All the hand controls of a classroom robot sit on one cover at its rear right. Someone in a hurry must hit the stop button without touching anything else.

To be fitted:
- a stop button with a 22 mm thread and a head 32 mm across
- a push button that arms the drive, 12 mm thread, bezel 15 mm
- a rocker switch that snaps into a sheet, body 19 x 12.7 mm, bezel 21 x 15 mm
- a charging socket, 8 mm thread, bezel 10 mm, with a 13 mm nut behind

The cover closes a frame window 72 mm wide and 116 mm high. From the window's middle, the frame's M4 nuts are at (±24, ±66), and floor plates stand out at 75.5 mm above and below. The flat face is about 85 mm wide. A hard slap on the stop button, say 100 N, must not bend it. We make 50 a year.

Order of urgency sets the layout. The stop button is alone at the top, 34 mm above the middle. The arming button lies 36 mm below it, which leaves 12.5 mm between the stop button's head and the smaller bezel. The rocker and the charging socket, used once a day, share the bottom row at x = -13 and 16 mm, with room for the socket's nut.

The sheet is 2 mm 5052 aluminium, laser-cut. The round holes are 0.3 mm over the threads of the controls and the socket, and 0.5 mm over the M4 screws. The rocker's opening is 19.2 x 12.9 mm, and its edge stays free of powder coat so that the switch still snaps in.

A slap of 100 N spreads through the button's bezel and nut into a sheet that bears on the frame at both sides of a 72 mm window, so I add no rib. The outline, 79 x 147 mm, laps the window all round and clears the floor plates by 2 mm.

CAD program (CadQuery, mm):

```python
"""Control panel."""

import cadquery as cq

CLEAR = {2.5: 2.9, 3: 3.4, 4: 4.5, 5: 5.5, 8: 8.3, 12: 12.3, 22: 22.3}
PANEL_W, PANEL_H, PANEL_T, PANEL_R = 79, 147, 2, 10
PANEL_SCREWS = [(u, v) for u in (-24, 24) for v in (-66, 66)]
STOP_AT, ARM_AT, ROCKER_AT, JACK_AT = (0, 34), (0, -2), (-13, -34), (16, -34)
ROCKER_HOLE = (19.2, 12.9)  # KCD1 rocker switch


def holes(points, diameter):
    """Cutter for through holes along z in the panel."""
    return cq.Workplane("XY").pushPoints(points).circle(diameter / 2).extrude(PANEL_T)


result = (
    cq.Workplane("XY")
    .rect(PANEL_W, PANEL_H)
    .extrude(PANEL_T)
    .edges("|Z")
    .fillet(PANEL_R)
    .cut(holes(PANEL_SCREWS, CLEAR[4]))
    .cut(holes([STOP_AT], CLEAR[22]))
    .cut(holes([ARM_AT], CLEAR[12]))
    .cut(holes([JACK_AT], CLEAR[8]))
    .cut(cq.Workplane("XY").center(*ROCKER_AT).rect(*ROCKER_HOLE).extrude(PANEL_T))
)
```
